At five places on a robot arm, a round collar of 113 mm outside diameter carries ten countersunk screws whose heads lie 0.25 mm below its surface. We need a cover over them that keeps out dust, splashes and oil, and that a fitter can pull off and put back without tools.

The space is 13 mm wide, between two flat faces square to the axis. The parts on either side are 116 mm in diameter, the cast ones 115.2 mm in places, and the cover may stand up to 1 mm above them.

At three of the five places one of the faces is a loose plastic ring, 1 mm thick and 115 mm in outside diameter. The cover must keep it pressed lightly against a housing that turns at up to 180°/s. Quantity: 30,000 a year.

An elastic band does all of it without a fastener. NBR stands oil and is easily compression-moulded at this size.

I mould the bore at 111.5 mm, so the ring stretches 1.3% on the 113 mm collar and grips it, yet a fitter can still lift it off by hand. It is 2 mm thick, which brings the outside to about 117 mm, half a millimetre above the 116 mm neighbours and 0.9 mm above the castings where they are 115.2 mm.

The width is 13.4 mm for a 13 mm space. The 0.4 mm of squeeze closes both edges against splashes. At the turning joints the same squeeze works as the spring behind the plastic ring and takes up its wear, so the rubber itself doesn't rub on the housing. The section is a plain rectangle, so the ring can go on either way round.

CAD program (CadQuery, mm):

```python
"""Large flat ring. As moulded: it is stretched onto its collar, and squeezed between the faces on either side."""

import cadquery as cq


class LARGE_SEAM:
    collar = 113
    band = 13


class BAND:
    thick = 2
    stretch = 1.5
    squeeze = 0.4


seam = LARGE_SEAM

bore = seam.collar - BAND.stretch
ring = (
    cq.Workplane("XY")
    .workplane(offset=-BAND.squeeze / 2)
    .circle(bore / 2 + BAND.thick)
    .circle(bore / 2)
    .extrude(seam.band + BAND.squeeze)
)

result = ring
```
